This is the 326 mm long body of a machine-mounted sensor bar, limited to 45×60 mm in section and 0.45 kg. With x from the centreline of the 9 mm lenses and y back from the front, it holds a 32.6×2 mm window at y 2.6, bonded along its front edges by 1.3 mm silicone beads; 2 mm module legs, 32.6 mm wide, their rear faces at y 25.6, held there by springs pushing forward on a face at y 7 with 36 N a module; and a 1.6 mm board of that width at y 38, whose earthing spring needs a conducting contact at y 47.6. Sealed 38×50 mm caps close both ends with four 2.9 mm thread-forming screws each, at x ±15, y 14 and 45, sharing a 100 N cable pull, in hose-down (IP65), 10 g shocks and −10 to 55 °C; 10,000 a year.

Window, modules and board must stay in line over 326 mm, so one die forms all their seats: the part is extruded 6063-T6, sawn to length. Steel in the same section would weigh 2.9 times as much and exceed 0.45 kg.

The ledge face at y 7 and the slot face at y 25.6 are 18.6 mm apart all along the bar, which keeps the springs' preload even. Slots 2.4 mm wide let the 2 mm legs and the 1.6 mm board slide in from an end. Behind the 1.3 mm lips, a 1.3 mm gap is left for the beads. The front is open 25 mm between the lips and 20 mm between the ledges, clear of the lenses.

Each 2.3 mm screw channel opens sideways through a 1.3 mm slit. The die then needs no closed hollow, a 2.9 mm screw can't escape, and about 2.5 mm of metal separates the channel from the sealed room. Each screw carries only 100/4 = 25 N.

CAD program (FreeCAD, mm):

```python
"""Housing."""

import math

import FreeCAD as App
import Part
from FreeCAD import Vector

WIDTH, DEPTH, LENGTH, CORNER_R = 38, 50, 326, 3
WALL, RIB_T, RIB_X, SLOT_PLAY = 2.4, 1.5, 14.5, 0.4
INNER_X = WIDTH / 2 - WALL
OPENING, LIP_T, LEDGE_OPENING, LEDGE_Y = 25, 1.3, 20, 7
WINDOW_T = 2
WINDOW_Y = 2.6
INSIDE_R = 0.5
ROOT_R = 0.2
SCREW_X, SCREW_YS, CHANNEL_MOUTH = 15, (14, 45), 5.5
CHANNEL_D, CHANNEL_SLIT, CHANNEL_BOSS_R = 2.3, 1.3, 3.7
FLOOR_Y = 25.6
FLOOR_T = 2
BOARD_T = 1.6
CONTROL_Y = 38


def rounded_path(start, corners, end):
    """Lines from start to end through square corners (x, y, radius)."""
    points = [Vector(x, y, 0) for x, y, _ in corners] + [end]
    edges = []
    for i, (_, _, radius) in enumerate(corners):
        corner = points[i]
        back = (start - corner).normalize()
        ahead = (points[i + 1] - corner).normalize()
        arc_start, arc_end = corner + back * radius, corner + ahead * radius
        middle = corner + (back + ahead) * (radius * (1 - math.sqrt(0.5)))
        edges.append(Part.makeLine(start, arc_start))
        edges.append(Part.Arc(arc_start, middle, arc_end).toShape())
        start = arc_end
    edges.append(Part.makeLine(start, end))
    return edges


def boss_path(boss, start, start_centre, end, end_centre):
    """Inner side of a screw boss, with a fillet to the wall at start and at end."""
    fillets, touches = [], []
    for wall, centre in ((start, start_centre), (end, end_centre)):
        touch = centre + (boss - centre).normalize() * INSIDE_R
        middle = centre + (wall + touch - centre * 2).normalize() * INSIDE_R
        fillets.append(Part.Arc(wall, middle, touch).toShape())
        touches.append(touch)
    side = boss - Vector(CHANNEL_BOSS_R, 0, 0)
    return [fillets[0], Part.Arc(touches[0], side, touches[1]).toShape(), fillets[1]]


def housing_section():
    """Right half of the U section with window slots, guide slots and two screw channels that open to the side."""
    half, slit_x = WIDTH / 2, SCREW_X + CHANNEL_D / 2 + 0.5
    slots = ((FLOOR_Y - FLOOR_T - SLOT_PLAY, FLOOR_Y), (CONTROL_Y - SLOT_PLAY, CONTROL_Y + BOARD_T + SLOT_PLAY))
    front_boss, back_boss = [Vector(SCREW_X, y, 0) for y in SCREW_YS]
    reach = CHANNEL_BOSS_R + INSIDE_R
    to_wall = Vector(INSIDE_R, 0, 0)

    # fillet centres where the bosses meet the side wall, the rib and the back wall
    x = INNER_X - INSIDE_R
    dy = math.sqrt(reach**2 - (x - SCREW_X) ** 2)
    front_1, front_2 = Vector(x, front_boss.y - dy, 0), Vector(x, front_boss.y + dy, 0)
    x = RIB_X - INSIDE_R
    back_1 = Vector(x, back_boss.y - math.sqrt(reach**2 - (x - SCREW_X) ** 2), 0)
    y = DEPTH - WALL - INSIDE_R
    back_2 = Vector(SCREW_X - math.sqrt(reach**2 - (y - back_boss.y) ** 2), y, 0)
    back_wall = back_2 + Vector(0, INSIDE_R, 0)

    outside = [
        (half, DEPTH, 1.5),
        (half, 0, CORNER_R),
        (OPENING / 2, 0, 0.7),
        (OPENING / 2, LIP_T, INSIDE_R),
        (INNER_X, LIP_T, INSIDE_R),
        (INNER_X, WINDOW_Y + WINDOW_T, ROOT_R),
        (LEDGE_OPENING / 2, WINDOW_Y + WINDOW_T, INSIDE_R),
        (LEDGE_OPENING / 2, LEDGE_Y, INSIDE_R),
        (INNER_X, LEDGE_Y, INSIDE_R),
    ]
    ribs = []
    for front, back in slots:
        ribs += [
            (INNER_X, front - RIB_T, INSIDE_R),
            (RIB_X, front - RIB_T, INSIDE_R),
            (RIB_X, front, INSIDE_R),
            (INNER_X, front, ROOT_R),
            (INNER_X, back, ROOT_R),
            (RIB_X, back, INSIDE_R),
            (RIB_X, back + RIB_T, INSIDE_R),
            (INNER_X, back + RIB_T, INSIDE_R),
        ]
    ribs = ribs[:-2]  # the last rib runs on into the back boss

    top, top_inside = Vector(0, DEPTH, 0), Vector(0, DEPTH - WALL, 0)
    edges = rounded_path(top, outside, front_1 + to_wall)
    edges += boss_path(front_boss, front_1 + to_wall, front_1, front_2 + to_wall, front_2)
    edges += rounded_path(front_2 + to_wall, ribs, back_1 + to_wall)
    edges += boss_path(back_boss, back_1 + to_wall, back_1, back_wall, back_2)
    edges += [Part.makeLine(back_wall, top_inside), Part.makeLine(top_inside, top)]
    section = Part.Face(Part.Wire(edges))

    flank = [(SCREW_X, CHANNEL_SLIT / 2), (slit_x, CHANNEL_SLIT / 2), (half, CHANNEL_MOUTH / 2)]
    for y in SCREW_YS:
        channel = Part.Circle(Vector(SCREW_X, y, 0), Vector(0, 0, 1), CHANNEL_D / 2).toShape()
        section = section.cut(Part.Face(Part.Wire([channel])))
        points = [Vector(x, y - dy, 0) for x, dy in flank] + [Vector(x, y + dy, 0) for x, dy in flank[::-1]]
        section = section.cut(Part.Face(Part.makePolygon(points + points[:1])))
    return section.Faces[0]


right = housing_section().extrude(Vector(0, 0, LENGTH))
left = right.mirror(Vector(0, 0, 0), Vector(1, 0, 0))
housing = right.fuse(left).removeSplitter()

result = housing
Part.show(result)
```
